Inside a water valve a torsion spring surrounds a hinge pin much thinner than its coil. Something must keep the coil centred and let it wind without scraping steel on steel. Positions run along the pin from the middle of the valve.

- Pin: 10 mm, h9.
- Coil: 18 mm inside when slackest in service, 17.7 mm when the valve is open, and 63.9 mm long.
- A washer ends at 1.0 mm; the turning lug of a disc begins at 65.8 mm. The lug should meet this part before it meets the spring.
- It slides on by hand and must stay free from 0 to 80 °C in water, without grease.
- Two in each valve, 6,000 a year.

A plain PTFE tube answers this: slippery when wet, and indifferent to water. The outside is 16 mm, a stock rod size that needs no turning, and leaves 1.7 mm inside the coil at its tightest. The bore is drilled 10.5 mm, an easy slide on the pin.

Length is where PTFE needs care. The gap is 64.8 mm and the tube 64. Warming by 60 °C lengthens it by about 64 × 60 × 0.00013 = 0.5 mm. PTFE also takes a step of about 0.3% between 20 and 25 °C, another 0.2 mm, so only 0.1 mm of play is left at 80 °C. At 20 °C the tube is still 0.1 mm longer than a 63.9 mm coil. In water at 0 °C that isn't enough: the tube shrinks by 64 × 20 × 0.00013 = 0.17 mm to 63.83 mm, and the lug could meet the coil first. A tube 0.2 mm longer would jam at 80 °C, where it needs 64.2 + 0.5 + 0.2 = 64.9 mm. So the room has to come from the spring, and its designer is asked to wind it at 3.2 mm pitch instead of 3.3 mm: its 18.4 turns then make a coil 62.0 mm long. Until that is done the need is missed in cold water, and no spring of 3.3 mm pitch should be fitted. The tube stays at 64 mm, held to +0/−0.2 mm. Even one cut to 63.8 mm in a warm shop, above the step, keeps 63.8 − 0.17 − 0.2 = 63.4 mm at 0 °C, 1.4 mm more than that coil, and the lug rubs on PTFE rather than on wire. Each parting cut on the lathe also faces the next tube, so there is no second operation.

CAD program (CadQuery, mm):

```python
"""Sleeve; z runs from its end at the washer, not from the middle of the valve."""

import cadquery as cq

WASHER_BORE = 10.5
SLEEVE_D, SLEEVE_L = 16, 64  # the spring's arbor, a tenth under the wound coil; the pair has 1.6 of end play, of which 80 C takes 1.4

result = (
    cq.Workplane("XY")
    .circle(SLEEVE_D / 2)
    .circle(WASHER_BORE / 2)
    .extrude(SLEEVE_L)
)
```
